A 58 kg battery slides into a driverless truck until its back meets a steel wall, and a clamp at each end then has to hold it there and down on its shelf. The battery is 205 mm deep and 560 mm wide. Each front edge has a recess 60 mm high, 35 mm wide and 3 mm deep, with a ledge at its bottom; its outer 4 mm are 7 mm deep, to clear a bend; a 3 mm rubber pad, squeezed to 2.4 mm, goes between clamp and recess. The wall has two M6 threads at each end, 23 mm outside the battery's flank and 32 mm apart in height, their middle 28 mm above the ledge. The shelf is welded, so its height may stray by 2 mm. Allow for a stop of 1 g, 285 N on each clamp. People change batteries with a hex key, from the front. 400 a year.

The clamp has to reach from the wall to the battery's front, so it is a Z of sheet: a foot on the wall, an arm along the flank and a lip 30 mm long that hooks into the recess. The lip's inner face stands 204.4 mm from the wall, which squeezes the pad by the 0.6 mm asked for.

I use 3 mm S235, cut flat and bent twice. At 1 g the foot bends most, over about 35 mm from the pad's middle to the screw heads: 285 × 35 / 86 mm³ = 116 MPa, half its yield strength.

It is 56 mm high, so it enters the 60 mm recess easily. Pushed down on the ledge and screwed tight, it also holds the battery down. A plain lip couldn't be relied on for that: the pad takes up 2.4 of the recess's 3 mm, so the lip alone overlaps the ledge by 0.6 mm at most, and by less as the sheet springs out. So a steel strip 20 mm long, 6 mm high and 2 mm thick lies inside the lip along both its upper and its lower edge, welded on at the ends. The lower strip reaches 2.6 mm over the ledge, and still 2 mm if the sheet springs out until the pad is 3 mm thick again; with the pad squeezed, the strips stay 0.4 mm clear of the recess's floor. They stand 44 mm apart, so I ask the pad's designer for a pad 40 mm high, to go between them. Slots in the foot give 2 mm up or down for the welded shelf. The clamp is symmetrical in height, so turned over it fits the other end.

CAD program (CadQuery, mm):

```python
"""Battery clamp. Hooks into a recess at one front edge of the battery and presses it to the wall through a pad. It goes in with 4 of room, and is screwed tight on the recess's ledge, to hold the battery down as well.
x = WALL_X is the wall's face, y = 0 the battery's middle, and z = 0 the clamp's own mid-height."""

import cadquery as cq

T3 = 3.04
T8 = 7.94
BEND_R = 4
CLEAR = {3: 3.4, 4: 4.5, 5: 5.5, 6: 6.6, 8: 9, 10: 11, 12: 13.5, 16: 17}  # ISO 273 clearance holes
SIDES = (-1, 1)
MAST_REAR = -35
CHANNEL_W = 114.3
MAST_FRONT = MAST_REAR - CHANNEL_W
WALL_X = MAST_FRONT - T8
BATTERY_D = 205
BATTERY_W = 560
CLAMP_W, CLAMP_SET, CLAMP_SCREW_Y, PAD_T, PAD_SQUEEZE = 56, 2, 303, 3, 0.6  # a clamp's slots let it be set 2 up or down, for the welded shelf's height
CLAMP_LIP = WALL_X - BATTERY_D + T3 - PAD_T + PAD_SQUEEZE
HOOK_L, HOOK_H, HOOK_T = 20, 6, 2  # strips welded inside the lip, over and under the pad; the lower one reaches over the recess's ledge


def edges_at(*points):
    """Selects the upright edges whose middles are at these points."""
    selector = cq.selectors.NearestToPointSelector((*points[0], 0))
    for point in points[1:]:
        selector = selector + cq.selectors.NearestToPointSelector((*point, 0))
    return selector


CLAMP_SCREWS = [(CLAMP_SCREW_Y, z) for z in (-16, 16)]

foot_back, lip_front = WALL_X - T3, CLAMP_LIP - T3
web_in, web_out = BATTERY_W / 2, BATTERY_W / 2 + T3
foot_end, lip_end = CLAMP_SCREW_Y + 14, BATTERY_W / 2 - 30

clamp = (
    cq.Workplane("XY")
    .polyline([
        (WALL_X, foot_end),
        (WALL_X, web_in),
        (CLAMP_LIP, web_in),
        (CLAMP_LIP, lip_end),
        (lip_front, lip_end),
        (lip_front, web_out),
        (foot_back, web_out),
        (foot_back, foot_end),
    ])
    .close()
    .extrude(CLAMP_W / 2, both=True)
    # inside and outside of the two bends
    .edges(edges_at((CLAMP_LIP, web_in), (foot_back, web_out)))
    .fillet(BEND_R)
    .edges(edges_at((WALL_X, web_in), (lip_front, web_out)))
    .fillet(BEND_R + T3)
)

slots = (
    cq.Workplane("YZ", origin=(WALL_X, 0, 0))
    .pushPoints(CLAMP_SCREWS)
    .slot2D(2 * CLAMP_SET + CLEAR[6], CLEAR[6], 90)
    .extrude(-T3)
)

hooks = (
    cq.Workplane("XY")
    .pushPoints([(CLAMP_LIP + HOOK_T / 2, BATTERY_W / 2 - 17, side * (CLAMP_W - HOOK_H) / 2) for side in SIDES])  # in the middle of the lip's flat
    .box(HOOK_T, HOOK_L, HOOK_H)
)

result = clamp.cut(slots).union(hooks)
```
